The gripper half of a hand-worked robot tool changer needs a body 50 mm across and at most 12 mm thick, 1,000 a year. Its front rests on a 31 mm hub face that stands 1.82 mm above a moving plate, and takes four 9.8 mm air spigots on a 12 mm square, 4 mm high, whose 8 x 1.2 O-rings end 2.3 mm above the hub face, and three 7.52 mm stud feet (radius 20, 60/180/300°), sunk 3.8 mm, on 0.2 mm shims with M4 screws from behind; each stud pulls with up to 1,000 N or pushes sideways with 830 N. The gripper has 4 mm dowels at the centre and at radius 20, 90°, three M4 or M5 screws (radius 20, 0/120/240°) or four M3 on 33.4 x 15 mm; M5 air fittings enter the rim at 40/140/220/320°, and an electrical module needs a flat 23 mm out at 270°.

Stud seats under side load need a strong aluminium, so this is 7075-T6, turned, bored from both faces, drilled round the rim on an indexing fixture and hard anodised, with the stud seats and dowel holes masked, as the coat would close them by about 0.03 mm.

A recess 31.4 mm across takes the hub. It is 1.7 mm deep, so the body's face stays 0.12 mm above the moving plate. The four seal bores are 10 mm, which squeezes the rings by 17%, and have 30° lead-ins. They end 8.5 mm down, leaving a 1.5 mm floor in the 10 mm thickness. Each 2.5 mm cross drilling is 6.1 mm below the face, wholly behind the O-ring, so the ring never rubs over its edge.

The stud seats are reamed to 7.5 mm, a light press on the feet, and 4 mm deep for foot and shim. Counterbores behind leave 1.8 mm of metal for the screws to clamp. The second dowel hole is 6 mm deep, because it carries the gripper's torque.

The model, in CadQuery:

```python
"""Tool body.

z = 0 is its front face, with z toward the hub, whose face it meets at z = -1.7.
Angles run anticlockwise, seen from the front.
"""

import math
import cadquery as cq

EDGE = 0.3  # chamfer round a face
MOUTH = 0.2  # chamfer at the mouth of a hole
RING_LEAD, RING_LEAD_ANGLE = 0.5, 30  # chamfer that eases an O-ring into its bore
DRILL_POINT = 140
PITCH = {3: 0.5, 4: 0.7, 5: 0.8}  # ISO metric coarse
CORE = {d: round(d - p, 1) for d, p in PITCH.items()}
BODY_D = 50
MODULE_FLAT, MODULE_ANGLE = 23, 270  # seat for an electrical module
CIRCLE_R = 20  # studs and mounting holes
STUD_ANGLES, MOUNT_ANGLES = (0, 120, 240), (60, 180, 300)  # on the robot half
TOOL_STUD_ANGLES = tuple(180 - a for a in STUD_ANGLES)
TOOL_MOUNT_ANGLES = tuple(180 - a for a in MOUNT_ANGLES)
MOUNT_THREAD = 5  # tapped M5 for a screw from behind; the core passes an M4 from the front
MOUNT_BORE_D, MOUNT_BORE_DEPTH = 8, 4.5  # for the head of an ISO 4762 M4
PORT_ANGLES, PORT_FLAT = (40, 140, 220, 320), 24.5
PORT_THREAD, PORT_DEPTH, PORT_DRILLED = 5, 6, 7.5  # M5 x 0.8 air port, ISO 16030, for fittings up to 8 across flats
CROSS_D = 2.5  # drilling from a port to its air bore
AIR_PITCH = 12
TOOL_T, TOOL_PORT_Z = 10, -5.3
RECESS_D, RECESS_DEPTH, RECESS_BLEND = 31.4, 1.7, 0.3
AIR_BORE_D, AIR_BORE_DEPTH = 10, 8.5  # H8
TOOL_CROSS_Z, TOOL_CROSS_DEPTH = -6.1, 13
CENTRE_D = 4  # H7 for the gripper's ISO 8734 dowel
TOOL_INDEX_D, TOOL_INDEX_DEPTH, TOOL_INDEX_ANGLE = 4, 6, 90  # H7 on the stud circle, for a second dowel that clocks the gripper and carries its torque
SMALL_THREAD, SMALL_X, SMALL_Y = 3, 33.4, 15
STUD_SEAT_D, STUD_SEAT_REAMED = 7.5, 3.5  # H7
SEAT_FLOOR_D, STUD_SEAT_DEPTH = 7.3, 4
STUD_SCREW_SEAT = -5.8
STUD_SCREW_CLEAR, STUD_SCREW_BORE = 4.5, 7.5


def polar(r, angle):
    return r * math.cos(math.radians(angle)), r * math.sin(math.radians(angle))


def on_circle(r, angles, z=0):
    return [(*polar(r, a), z) for a in angles]


def air_places(z=0):
    return [(x * AIR_PITCH / 2, y * AIR_PITCH / 2, z) for x, y in ((1, 1), (-1, 1), (-1, -1), (1, -1))]


def small_places():
    return [(x * SMALL_X / 2, y * SMALL_Y / 2, 0) for x, y in ((1, 1), (-1, 1), (-1, -1), (1, -1))]


def radial(angle, r, z):
    """A place on the rim, with its z pointing outward."""
    return cq.Location((0, 0, 0), (0, 0, 1), angle) * cq.Location((r, 0, z), (0, 1, 0), 90)


def from_behind(x, y, z):
    return cq.Location((x, y, z), (1, 0, 0), 180)


def stepped_hole(*steps, mouth=MOUTH, lead=45, point=None):
    """A hole down from z = 0, as steps of (diameter, depth), with a chamfer at its mouth and a flat floor or a drill's point."""
    r, wide = steps[0][0] / 2, mouth * math.tan(math.radians(lead))
    points = [(0, 1), (r + wide, 1), (r + wide, 0), (r, -mouth)] if mouth else [(0, 0), (r, 0)]
    for (d, depth), (next_d, _) in zip(steps, steps[1:]):
        points += [(d / 2, -depth), (next_d / 2, -depth)]
    d, depth = steps[-1]
    points += [(d / 2, -depth), (0, -depth - (d / 2 / math.tan(math.radians(point / 2)) if point else 0))]
    return cq.Workplane("XZ").polyline(points).close().revolve(360, (0, 0, 0), (0, 1, 0))


def holes(places, hole):
    """A copy of the hole at each place."""
    solid = hole.val()
    return cq.Workplane("XY").pushPoints(places).eachpoint(lambda place: solid.moved(place), True)


def air_port():
    return stepped_hole((PORT_THREAD, PORT_DEPTH), (CORE[PORT_THREAD], PORT_DRILLED), point=DRILL_POINT)


body = cq.Workplane("XY").circle(BODY_D / 2).extrude(-TOOL_T)
for r, angle in [(MODULE_FLAT, MODULE_ANGLE)] + [(PORT_FLAT, a) for a in PORT_ANGLES]:
    flat = (
        cq.Workplane("XY")
        .box(5, BODY_D / 2, TOOL_T, centered=(False, True, False))
        .translate((r, 0, -TOOL_T))
        .rotate((0, 0, 0), (0, 0, 1), angle)
    )
    body = body.cut(flat)
body = body.faces("|Z").edges().chamfer(EDGE)

# Mating face
recess = cq.Workplane("XY").circle(RECESS_D / 2).extrude(-RECESS_DEPTH).faces("<Z").edges().fillet(RECESS_BLEND)
body = (
    body.cut(recess)
    .cut(holes([(0, 0, -RECESS_DEPTH)], stepped_hole((CENTRE_D, TOOL_T))))
    .cut(holes(air_places(-RECESS_DEPTH), stepped_hole((AIR_BORE_D, AIR_BORE_DEPTH - RECESS_DEPTH), mouth=RING_LEAD, lead=RING_LEAD_ANGLE)))
    .cut(holes(on_circle(CIRCLE_R, TOOL_MOUNT_ANGLES), stepped_hole((MOUNT_BORE_D, MOUNT_BORE_DEPTH), (MOUNT_THREAD, TOOL_T), mouth=0)))
    .cut(holes(on_circle(CIRCLE_R, TOOL_STUD_ANGLES), stepped_hole((STUD_SEAT_D, STUD_SEAT_REAMED), (SEAT_FLOOR_D, STUD_SEAT_DEPTH), (STUD_SCREW_CLEAR, TOOL_T))))
    .cut(holes(small_places(), stepped_hole((SMALL_THREAD, TOOL_T))))
)

# Gripper face
body = (
    body.cut(holes([from_behind(*p) for p in on_circle(CIRCLE_R, TOOL_STUD_ANGLES, -TOOL_T)], stepped_hole((STUD_SCREW_BORE, TOOL_T + STUD_SCREW_SEAT))))
    .cut(holes([from_behind(0, 0, -TOOL_T)], stepped_hole((CENTRE_D, TOOL_T / 2), mouth=EDGE)))
    .cut(holes([from_behind(*polar(CIRCLE_R, TOOL_INDEX_ANGLE), -TOOL_T)], stepped_hole((TOOL_INDEX_D, TOOL_INDEX_DEPTH), mouth=EDGE, point=DRILL_POINT)))
)

# Rim: the cross drillings come out behind the spigots' O-rings
body = (
    body.cut(holes([radial(a, PORT_FLAT, TOOL_PORT_Z) for a in PORT_ANGLES], air_port()))
    .cut(holes([radial(a, PORT_FLAT, TOOL_CROSS_Z) for a in PORT_ANGLES], stepped_hole((CROSS_D, TOOL_CROSS_DEPTH), mouth=0, point=DRILL_POINT)))
)

result = body
```
